Between the main tube of a telescope and its slimmer focusing unit there is a step in diameter, and this piece makes it. Datum: the rear end of the main tube, distances towards the eye.

The main tube is 57.15 mm across, with an M55.5 × 0.75 internal thread 10 mm deep. The focusing unit seats at 46 mm with a 38.1 mm shoulder and an M37 × 0.75 external thread, 9 mm long. Inside, a 31.75 mm tube slides; pushed home, it reaches forward to 33 mm and must not touch.

The unit weighs about 1.3 kg, all of it carried here. The barrel is already heavy towards the eye, so every gram saved helps its balance. Both threads must share one axis. Inside it should be dark; the outside is on show. Annual need: 500.

Two threads on one axis and a polished profile make this a lathe part. It is turned from thick tube in brass C360, so most of the hole is there from the start.

The front has a 9 mm long M55.5 spigot behind which a 61.5 mm rim seats on the main tube. The rim is 20 mm long and rounds off with a 6 mm radius to a 42 mm neck, which ends at the focusing unit's shoulder. The M37 thread leaves 2.5 mm of wall in the neck.

Weight decides the inside. The front is bored to 52 mm up to a 4 mm web; keeping the rear bore of 36.25 mm right through would add about 230 g. The thinnest place is then the relief behind the front thread, with 1.2 mm of wall. The rear bore clears the 31.75 mm sliding tube by more than 2 mm all round. The inside is painted black.

CAD program (CadQuery, mm):

```python
"""Reducer."""

import cadquery as cq

FINE = 0.75
SPIGOT_L = 9
BARREL_M, GUIDE_M = 55.5, 37
EDGE = 0.5
REDUCER_D, REDUCER_RIM, REDUCER_R, REDUCER_NECK_D, REDUCER_L = 61.5, 20, 6, 42, 46
REDUCER_BORE = 52
WEB = 4
RELIEF = 1.5
GROOVE_L = 3

# rim
reducer = (
    cq.Workplane("XY")
    .circle(REDUCER_D / 2)
    .extrude(REDUCER_RIM)
    .faces(">Z").edges().fillet(REDUCER_R)
    .faces("<Z").edges().chamfer(EDGE)
)

# neck, with a groove at its foot
reducer = (
    reducer
    .faces(">Z").workplane()
    .circle(REDUCER_NECK_D / 2 - 1)
    .extrude(GROOVE_L)
    .faces(">Z").workplane()
    .circle(REDUCER_NECK_D / 2)
    .extrude(REDUCER_L - REDUCER_RIM - GROOVE_L)
    .faces(">Z").edges().chamfer(EDGE)
)

# male thread at its major diameter, with lead-in and relief
reducer = (
    reducer
    .faces("<Z").workplane()
    .circle((BARREL_M - 1.4 * FINE) / 2)
    .extrude(RELIEF)
    .faces("<Z").workplane()
    .circle(BARREL_M / 2)
    .extrude(SPIGOT_L - RELIEF)
    .faces("<Z").edges().chamfer(0.6 * FINE)
)

# bores, the female thread at its major diameter
reducer = (
    reducer
    .faces(">Z").workplane()
    .hole(GUIDE_M - FINE)
    .faces(">Z").workplane()
    .hole(GUIDE_M, SPIGOT_L + 1)
    .faces("<Z").workplane()
    .hole(REDUCER_BORE, SPIGOT_L + REDUCER_RIM - WEB)
)

result = reducer
```
